We need 40 bearings a year for the joint at which a link tows the carriage of a hand-worked ultra-high-vacuum gate valve. The link is stainless steel, 6 mm thick and 14 mm wide, with a 9 mm eye; it swings on a silver-plated steel pin of 6.92 mm, between a ledge and the pin's head, which stand 6.4 mm apart, and pushes with up to 1.2 kN while the gate is being sealed. No lubricant is allowed, and the joint is baked at 150 °C.

Stainless steel turning on steel without grease would gall, so the eye gets a bush of phosphor bronze, which can run dry and stands the bake. It is turned and reamed from bar, tumbled, and cleaned for vacuum.

The outside is 9.03 mm, 0.03 over the eye, and the bush is held by the press fit alone. Pressing closes the bore by 0.02 to 0.03 mm. I therefore ream it to 7 mm, 0.08 over the pin, and about 0.05 mm is left to run in. Chamfers of 0.5 mm on the outer edges lead it into the eye.

The wall is only 1 mm, because a larger eye would weaken the link, which has 2.5 mm of metal on each side of it. The bush is as long as the link is thick, 6 mm, so its ends stay clear of ledge and pin head by 0.2 mm each. The pressure is 1,200 / (7 x 6) = 29 MPa, at slow hand speed.

CAD program (CadQuery, mm):

```python
"""Tow bush."""

import cadquery as cq

EDGE = 0.5
PRESS = 0.03
AXLE_D = 7
LINK_T = 6
TOW_BUSH_D = 9

d = TOW_BUSH_D + PRESS
hole = AXLE_D
width = LINK_T

result = (
    cq.Workplane("XY")
    .circle(d / 2)
    .extrude(width)
    .edges("%CIRCLE")
    .chamfer(EDGE)
    .faces(">Z")
    .workplane()
    .hole(hole)
)
```
